With this finger control the user of a desk calendar sets a word drum inside a tube; it also closes the tube's end. Distances are from the tube's middle.

- The tube is 30 mm outside, bored to 28 mm, and ends at x = 50. The control is the outer bearing of its axle.
- That axle is 6 mm across, knurled under the control, and ends at x = 53.4. The control must turn it without slip.
- The drum's rim, 23.1 to 26.3 mm across, lies at x = 47.45. The control pushes on it with the force of a 2.7 N spring, none of which may be lost on the tube.
- The spring is 7.8 mm across and sits round the axle from x = 48.8 to 53.8.
- A separate knob, 9.5 mm across, begins at x = 55 on the same axis.
- A slab lies 22.5 mm below the axis.
- Loads: 100 N down or inwards, 30 N outwards.
- Black; 6,000 a year.

Black phenolic is hard, stiff and needs no paint. It is brittle, though, so it is compression-moulded over the axle and not pressed on. The hub, 14 mm across and 9 mm long, grips 7.3 mm of axle, and the phenolic fills the knurl there, so it can't slip.

A spigot 3.05 mm long reaches the drum's rim while the shoulder still stands 0.5 mm off the tube. The spring's force therefore goes to the drum. The spigot is turned to 27.9 mm after moulding, because it is a bearing with 0.1 mm of play. Its wall is 2.5 mm, and a 0.3 mm chamfer helps it into the tube.

A recess 10 mm wide and 7.2 mm deep holds the spring and takes in the start of the knob.

The rim is 32.5 mm across, 1.25 mm proud of the tube, so a finger can roll it. It is 3.2 mm wide, then slopes to a 24 mm face. Deep walls have 0.6° of draft.

The model, in FreeCAD:

```python
"""Cap. Moulded over the sleeve, the 6 mm axle, whose knurl is drawn plain. Its shoulder is at z = 0; spigot and hub reach into the tube."""

from math import radians, tan

import FreeCAD as App
import Part
from FreeCAD import Vector

TUBE_L = 100
SEAT_D = 28  # bored from each end for cap and disc, down to a shoulder that stops the disc
CAP_D, CAP_RIM, CAP_H, CAP_FACE_D, CAP_EDGE_R = 32.5, 3.2, 5.5, 24, 1
CAP_GAP = 0.5  # keeps the spring's load off the tube's end
SPIGOT_D, SPIGOT_WALL = SEAT_D - 0.1, 2.5  # turned: it is the outer bearing of its half
CAP_HUB_D, CAP_HUB_L, RECESS_D = 14, 9, 10  # the recess holds the spring
KNOB_SUNK = 1  # into the cap's recess
BOSS_H = 0.4
DRAFT = 0.6  # degrees, the least on a deep moulded wall
WORD_DRUM_L = 29
SLEEVE_D = 6
LEAD_IN = 0.3
DISC_T = 6
DISC_X = 15
FELT_T = 0.5
FELT_SQUEEZE = 0.05
SPRING_FITTED = 5
SLIP_T = 0.8
DRUM_OFFSET = DISC_T / 2 + FELT_T - FELT_SQUEEZE
WORD_X = DISC_X + DRUM_OFFSET
CAP_X = TUBE_L / 2 + CAP_GAP
KNOB_X = CAP_X + CAP_H - KNOB_SUNK
SLIP_X = KNOB_X - BOSS_H - SLIP_T
SPRING_X = SLIP_X - SPRING_FITTED
SPIGOT_L = CAP_X - WORD_X - WORD_DRUM_L  # the word drum is pressed on until it meets the spigot
RECESS_DEPTH = CAP_X + CAP_H - SPRING_X


def lean(height):
    """How far a drafted wall leans in over this height."""
    return height * tan(radians(DRAFT))


rim, spigot, hub = CAP_D / 2, SPIGOT_D / 2, CAP_HUB_D / 2
section = Part.Face(Part.makePolygon([Vector(x, 0, z) for x, z in [
    (0, -CAP_HUB_L), (hub - lean(CAP_HUB_L), -CAP_HUB_L), (hub, 0),
    (spigot - SPIGOT_WALL - lean(SPIGOT_L), 0), (spigot - SPIGOT_WALL, -SPIGOT_L),
    (spigot - LEAD_IN, -SPIGOT_L), (spigot, -SPIGOT_L + LEAD_IN), (spigot, 0),
    (rim, 0), (rim - lean(CAP_RIM), CAP_RIM),
    (CAP_FACE_D / 2, CAP_H), (0, CAP_H), (0, -CAP_HUB_L),
]]))
cap = section.revolve(Vector(0, 0, 0), Vector(0, 0, 1), 360)

# both edges of the outer face, and both corners of the groove between hub and spigot
circles = [e for e in cap.Edges if isinstance(e.Curve, Part.Circle)]
rounded = [
    e for e in circles
    if e.Curve.Center.z > 0.1
    or (abs(e.Curve.Center.z) < 0.1 and e.Curve.Radius < spigot - 1)
]
cap = cap.makeFillet(CAP_EDGE_R, rounded)

recess = Part.makeCone(
    RECESS_D / 2 - lean(RECESS_DEPTH), RECESS_D / 2, RECESS_DEPTH,
    Vector(0, 0, CAP_H - RECESS_DEPTH),
)
bore = Part.makeCylinder(SLEEVE_D / 2, CAP_HUB_L + CAP_H, Vector(0, 0, -CAP_HUB_L))
cap = cap.cut(recess).cut(bore)

result = cap
Part.show(result)
```
